Over the end of each shoulder shaft on a robot arm, a cap must keep gear oil in and spray out, with 600 needed a year. It closes an iron cover that has a flat seat with a 112 mm bore, 9 mm deep, inside a recess 167 mm across and 3 mm deep; below that seat, a tapered bearing's outer ring ends at 8 mm and its turning cage may rise to 2 mm. The oil is splashed but not under pressure, and the cap carries no load.

With no load to carry, the cap only has to seal and stay put. It is turned from a sawn disc of aluminium and painted.

A spigot of 112.06 mm presses into the 112 mm bore, so no screw has to pass through the oil space. Aluminium grows more than the iron round it, and the fit tightens as the gearbox warms. The spigot goes in with flange sealant, which fills the turning marks that oil would creep along.

The spigot is 6 mm long and ends 2 mm short of the bearing's outer ring. Inside it is hollowed to 107 mm, up to 2 mm below the seat, which is where the cage may reach. That leaves a 2.5 mm wall on the spigot and 6 mm in the middle.

The disc is 166 mm across and 4 mm thick at its rim. It stands 1 mm proud of the recess's rim, with 0.5 mm of room all round.

The model, in FreeCAD:

```python
"""Hub cap. z runs outward along the shaft, and the cover's flat seat lies at z = 277."""

import FreeCAD as App
import Part
from FreeCAD import Vector

EDGE = 0.5
PRESS = 0.03
CAGE_ROOM = 6  # DIN 5418: a tapered bearing's cage stands out past the back of its cup, and so much is kept free there

CAP_SEAT = 277
OUTER_RACE = 240
CAP_D = 166

spigot_r = (112 + 2 * PRESS) / 2
hollow_r = 107 / 2
cap_r = CAP_D / 2
low = CAP_SEAT - 6
top = CAP_SEAT + 4
hollow_top = OUTER_RACE + 29 + CAGE_ROOM

# corners (radius, z) of the section, with its square outer edges chamfered
corners = [
    (spigot_r - EDGE, low),
    (spigot_r, low + EDGE),
    (spigot_r, CAP_SEAT),
    (cap_r - EDGE, CAP_SEAT),
    (cap_r, CAP_SEAT + EDGE),
    (cap_r, top - EDGE),
    (cap_r - EDGE, top),
    (0, top),
    (0, hollow_top),  # its spigot is hollowed for the bearing's cage
    (hollow_r, hollow_top),
    (hollow_r, low + EDGE),
    (hollow_r + EDGE, low),
]
points = [Vector(r, 0, z) for r, z in corners]
section = Part.Face(Part.makePolygon(points + points[:1]))

result = section.revolve(Vector(0, 0, 0), Vector(0, 0, 1), 360)
Part.show(result)
```
